A camera drone carries its battery and load on this upper deck, held by 20 mm straps that go round it and must not creep fore or aft. At full thrust 146 N presses on it. Taking x across and y aft from the craft's centre, in mm, it rests on eight posts with M3 threads at (±15, -84.5), (±18, ±38) and (±11.5, 111), and it must locate and hold down two upright camera plates, 2.5 mm thick, by 6 mm tabs at (±10.75, -84.5). Two 4.2 mm battery leads, 10.4 mm apart, rise through it at y = 107, and an antenna mount, 12.4 mm wide at this height, rises on the centre line from y = 113 aft. The blades turn at this height and come within 40 mm of the centre line. Yearly need: 5,000.

I rout the plate from 2 mm 6061-T6 aluminium and anodise it. If all 146 N lay between the four middle posts, 76 mm apart, the moment would be 146 x 76 / 8 = 1,390 N mm. The narrowest net sections, 20 to 24 mm wide, then see about 86 MPa, a third of yield. That leaves room for a lattice of three diamonds and four triangles that takes out weight.

Between y = -30 and 30 the plate is 35 mm wide, and it widens to 44 mm at the posts. This waist is 60 mm long, so a single 20 mm strap could slide 40 mm in it. It takes two, one set against each shoulder; the load then can't carry them fore or aft. At the tail a notch 15.8 mm wide passes the leads with 0.6 mm a side and the antenna mount with 1.7 mm. The camera plates' slots are 6.04 by 2.7 mm, with 0.9 mm corner reliefs for the cutter. Small vents and tie slots lie near the nose, and a 7 mm hole with two more tie slots ahead of the notch.

The model, in build123d:

```python
"""Top plate."""

from build123d import *

TOP_T = 2
SIDE_T = 2.5
M3_CLEAR = 3.2
NOSE_POST, ROOT_POST, TAIL_POST = (15, -84.5), (18, 38), (11.5, 111)
TOP_EDGE = [(3.5, -86.5, 6), (7.5, -89.5, 6), (9.5, -95), (15, -92.5, 12), (20.5, -84, 4), (15.8, -76.5), (16.3, -53), (21.8, -44), (22, -35), (17.5, -30),
            (17.5, 30), (22, 35), (22, 41), (17.5, 46), (15.5, 84), (19.5, 91), (15.5, 112), (11, 117.5), (7.9, 114), (7.9, 103), (4, 101)]
DIAMOND, DIAMOND_PITCH = (11, 20), 29.5
TRIANGLE = [(2.6, 0), (10, -10), (10, 10)]
TOP_WINDOW = [(0, 50), (5.5, 55), (4.5, 74), (0, 79)]
VENT, VENT_AT, VENT_PITCH = [(-1.7, -0.7), (1.7, -2.7), (1.7, 0.7), (-1.7, 2.7)], (10.5, -69), 6
TIE_SLOT, FRONT_TIE_AT = (1.7, 4), (10.5, -54)
SMA_HOLE, SMA_HOLE_Y, SMA_TIE_X = 7, 94.5, 6
CAMERA_W = 19
TAB_L = 6
UPPER_TAB_Y = -84.5
TAB_PLAY = 0.04
RELIEF_R = 0.9
SHEET_ROOM = 0.16  # outboard of each tab, for the thickness of rolled sheet and the width of the camera's case
CORNERS = [(-1, 1), (-1, -1), (1, 1), (1, -1)]  # signs of x and y at the four middle posts


def both(x, y):
    return [(-x, y), (x, y)]


def four(x, y):
    return [(sx * x, sy * y) for sx, sy in CORNERS]


def mirrored(half):
    """The whole of an outline that is symmetric about x = 0."""
    return half + [(-x, *rest) for x, *rest in reversed(half) if x]


POSTS = both(*NOSE_POST) + four(*ROOT_POST) + both(*TAIL_POST)
SIDE_X = (CAMERA_W + SIDE_T) / 2


def rounded(points, radius):
    """A polygon with all its corners rounded; a point's third number is a radius of its own."""
    area = sum(a[0] * b[1] - a[1] * b[0] for a, b in zip(points, points[1:] + points[:1]))
    points = points if area > 0 else points[::-1]
    with BuildSketch() as sketch:
        with BuildLine():
            FilletPolyline(*[p[:2] for p in points], radius=[(*p, radius)[2] for p in points], close=True)
        make_face()
    return sketch.sketch


def lattice(corner):
    """Three diamonds and four triangles."""
    w, l = DIAMOND[0] / 2, DIAMOND[1] / 2
    with BuildSketch() as sketch:
        with GridLocations(0, DIAMOND_PITCH, 1, 3):
            add(rounded([(0, -l), (w, 0), (0, l), (-w, 0)], corner))
        with GridLocations(0, DIAMOND_PITCH, 1, 2):
            for side in (-1, 1):
                add(rounded([(side * x, y) for x, y in TRIANGLE], corner))
    return sketch.sketch


def tab_slots(y):
    """Slots for the camera plates' tabs, snug at their ends and inboard, relieved sideways at their corners."""
    w, l = SIDE_T + TAB_PLAY + SHEET_ROOM, TAB_L + TAB_PLAY
    with BuildSketch() as sketch:
        with Locations(*both(SIDE_X + SHEET_ROOM / 2, y)):
            Rectangle(w, l)
            with GridLocations(w, l - 2 * RELIEF_R, 2, 2):
                Circle(RELIEF_R)
    return sketch.sketch


with BuildPart() as plate:
    extrude(rounded(mirrored(TOP_EDGE), 2), TOP_T)
    with BuildSketch():
        add(lattice(RELIEF_R))
        add(rounded(mirrored(TOP_WINDOW), 2))
        add(tab_slots(UPPER_TAB_Y))
        for side in (-1, 1):
            with Locations((side * VENT_AT[0], VENT_AT[1])), GridLocations(0, VENT_PITCH, 1, 3):
                add(rounded([(side * x, y) for x, y in VENT], RELIEF_R))
        with Locations(*both(*FRONT_TIE_AT), *both(SMA_TIE_X, SMA_HOLE_Y)):
            SlotOverall(TIE_SLOT[1], TIE_SLOT[0], rotation=90)
    extrude(amount=TOP_T, mode=Mode.SUBTRACT)
    with Locations(*POSTS):
        Hole(M3_CLEAR / 2)
    with Locations((0, SMA_HOLE_Y)):
        Hole(SMA_HOLE / 2)

result = plate.part
```
